A serving robot's chassis has three horizontal plates, one above the other, with a clear distance of 110 mm between neighbours. Design the post that spaces them: four stand in each gap, so 1,600 are needed a year. At each post the plates, 3 or 4 mm thick, have a 6.6 mm hole on its axis, reached from the plate's far side. When someone shoves the robot, one end of a post is pushed sideways against the other with up to 150 N, and it also takes about 150 N of pull or push. The air is humid from mopping.

At 1,600 a year, a plain round post that a bar lathe finishes unattended is the cheapest answer. Free-cutting steel suits that and the tapping; zinc plating keeps rust off.

The post is 110 mm long, with square ends that set the plates parallel. Each end has an M6 thread 16 mm deep, so a 16 mm screw through either plate never reaches the bottom.

The sideways load sets what the ends must bear: 150 N × 55 mm = 8.3 N m. At 16 mm diameter, with the thread's hole taken off, that is 21 MPa. The end face, 15 mm across inside its chamfer, would tip about its edge only if the screw gave less than 8.3 / 0.0075 + 150 = 1,260 N, and a tightened M6 holds several times that. The joint stays closed.

The part in CadQuery (millimetres):

```python
"""Pillar."""

import cadquery as cq

EDGE = 0.5
PITCH = {3: 0.5, 4: 0.7, 5: 0.8, 6: 1, 8: 1.25}
PILLAR_D = 16
PILLAR_L = 110
END_THREAD = 16


def turned(profile):
    """A solid of revolution about z through (radius, z) corners."""
    return cq.Workplane("XZ").polyline(profile).close().revolve(360, (0, 0, 0), (0, 1, 0))


def end_hole(d, thread, z):
    """A blind tapped hole down from z, with its deeper core hole and the drill's point."""
    core, deep = (d - PITCH[d]) / 2, thread + 3 * PITCH[d]
    return turned([(0, z), (d / 2, z), (d / 2, z - thread), (core, z - thread), (core, z - deep), (0, z - deep - 0.6 * core)])


d = PILLAR_D
length = PILLAR_L

hole = end_hole(6, END_THREAD, length)
result = (
    cq.Workplane("XY")
    .circle(d / 2)
    .extrude(length)
    .faces("<Z or >Z")
    .edges()
    .chamfer(EDGE)
    .cut(hole)
    .cut(hole.mirror("XY", (0, 0, length / 2)))
)
```
